- Purpose: hold the two side plates of a wafer frame rack parallel at the back, once at the bottom and once at the top.
- Heights count from the surface the rack stands on. Free space for the lower bar is 0 to 22 mm, for the upper 252 to 280 mm.
- The plates' inner faces are 202 mm apart. Each has a rebate 1.5 mm deep that runs from the back edge to a step 10 mm forward.
- One M4 screw comes through each plate, 5 mm from the back edge, at heights of 7 and 274 mm. It reaches 10 mm past the rebate's floor.
- The bar mustn't turn on its screws.
- Cleanroom air, isopropanol wipes.
- 600 a year.

With one screw at each end, the section itself has to stop the bar turning. A 10 mm width fills the rebate from back edge to step, so the bar's front face bears on the step. The 12 mm height fits both spaces: the lower bar stands 1 mm clear of the surface below, and the upper one ends level with the top.

10 × 12 mm is a drawn flat size in 6061-T6, so the long faces stay as supplied. Only the length is milled, to 205 mm, which reaches both rebate floors and sets the distance between the plates. Each end has a central M4 thread 11.5 mm deep in a 13.5 mm hole, so the screw clamps before it runs out of thread.

The model, in build123d:

```python
"""Rear bar, centred on the origin: length along x, height along y, width from back to front along z."""

from build123d import *

WIDTH = 234
PLATE_T = 16
SPAN = WIDTH - 2 * PLATE_T
M4 = 4
M4_CORE = 3.3
M4_THREAD, M4_DRILLED = 10, 12
REAR_W, REAR_H = 10, 12
REBATE = 1.5  # keeps the rear bars from turning
REAR_L = SPAN + 2 * REBATE


def mouths(points, outward):
    """Places for holes in a face that looks along outward."""
    return Locations(*[Plane(origin=point, z_dir=outward) for point in points])


with BuildPart() as bar:
    Box(REAR_L, REAR_H, REAR_W)
    for s in (1, -1):
        with mouths([(s * REAR_L / 2, 0, 0)], (s, 0, 0)):
            CounterBoreHole(M4_CORE / 2, M4 / 2, M4_THREAD + REBATE, M4_DRILLED + REBATE)

result = bar.part
```
